A small sealed battery keeps a freezer's alarm alive in a power cut. It stands on a steel deck and must stay put when the freezer is rolled or tilted in transport.

- Battery: 97 long, 43 wide, 52 mm high, 560 g.
- Two blade terminals on top, 38 mm each way from the centre along the length and 12 mm to one side of the centreline. They are 4.8 mm wide along the length and 0.8 mm thick, rise 6 mm and must stay clear of metal.
- The deck has M4 threads 35 mm from the battery's centre, one on each long side.
- A wall stands 51 mm from the centre on one long side, and a circuit board 55 mm away on the other.
- The battery is changed every few years with a screwdriver.
- Dry indoor air, under a cover.
- 400 a year.

The battery must be held in every direction but come out with two screws. A strap across the middle alone would let it slide lengthwise, so I make a cross: one flat blank of 1.2 mm galvanised sheet, laser cut and folded. The zinc is protection enough indoors, and no painting follows.

The main band is 30 mm wide. It goes over the battery and down both long sides to two feet with 4.5 mm holes at 35 mm. The feet end at 43 mm, short of the wall and the board.

Two arms, 14 mm wide, run along the top and fold 12 mm down over the ends. They keep to the centreline, so their edges pass the terminals with 4.6 mm to spare.

Inside, the strap is 0.3 mm larger than the battery on each side, and its top touches the battery's. The case is held without being squeezed sideways.

CAD program (OpenSCAD, mm):

```openscad
// Battery strap.

$fn = 96;

SHEET = 1.2;
BATTERY_L = 97;
BATTERY_W = 43;
BATTERY_H = 52;
STRAP_EAR = 35;
CLEAR = 4.5;  // M4
eps = 0.01;

x = BATTERY_L / 2 + 0.3;
y = BATTERY_W / 2 + 0.3;
top = BATTERY_H;

// Unit normal to the left of the line from a to b.
function left(a, b) = let (d = b - a) [-d.y, d.x] / norm(d);

// Arc of the bend at b, on the side of the sheet that lies k to the left of the points.
function bend(a, b, c, t, r, k) =
    let (
        m = left(a, b),
        n = left(b, c),
        turn = atan2(cross(m, n), m * n),
        reach = turn > 0 ? r + t : -r,
        centre = b + (m + n) * reach / (1 + m * n),
        start = atan2(m.y, m.x),
        steps = ceil($fn / 4)
    )
    [for (i = [0 : steps])
        let (angle = start + turn * i / steps)
        centre + (k - reach) * [cos(angle), sin(angle)]];

// One side of the sheet, from end to end.
function side(q, t, r, k) =
    let (last = len(q) - 1)
    concat(
        [q[0] + k * left(q[0], q[1])],
        [for (i = [1 : last - 1]) each bend(q[i - 1], q[i], q[i + 1], t, r, k)],
        [q[last] + k * left(q[last - 1], q[last])]
    );

// The section of a folded sheet. The points follow one face; the metal lies to their left.
// The inner radius of the bends is the sheet's thickness.
module strip(points, t) {
    near = side(points, t, t, 0);
    far = side(points, t, t, t);
    polygon(concat(near, [for (i = [len(far) - 1 : -1 : 0]) far[i]]));
}

difference() {
    union() {
        rotate([90, 0, 90])
            linear_extrude(30, center = true)
                strip([[-STRAP_EAR - 8, 0], [-y, 0], [-y, top], [y, top], [y, 0], [STRAP_EAR + 8, 0]], SHEET);
        rotate([90, 0, 0])
            linear_extrude(14, center = true)
                strip([[-x, top - 12], [-x, top], [x, top], [x, top - 12]], SHEET);
    }
    for (ear = [-STRAP_EAR, STRAP_EAR])
        translate([0, ear, -eps])
            cylinder(d = CLEAR, h = SHEET + 2 * eps);
}
```
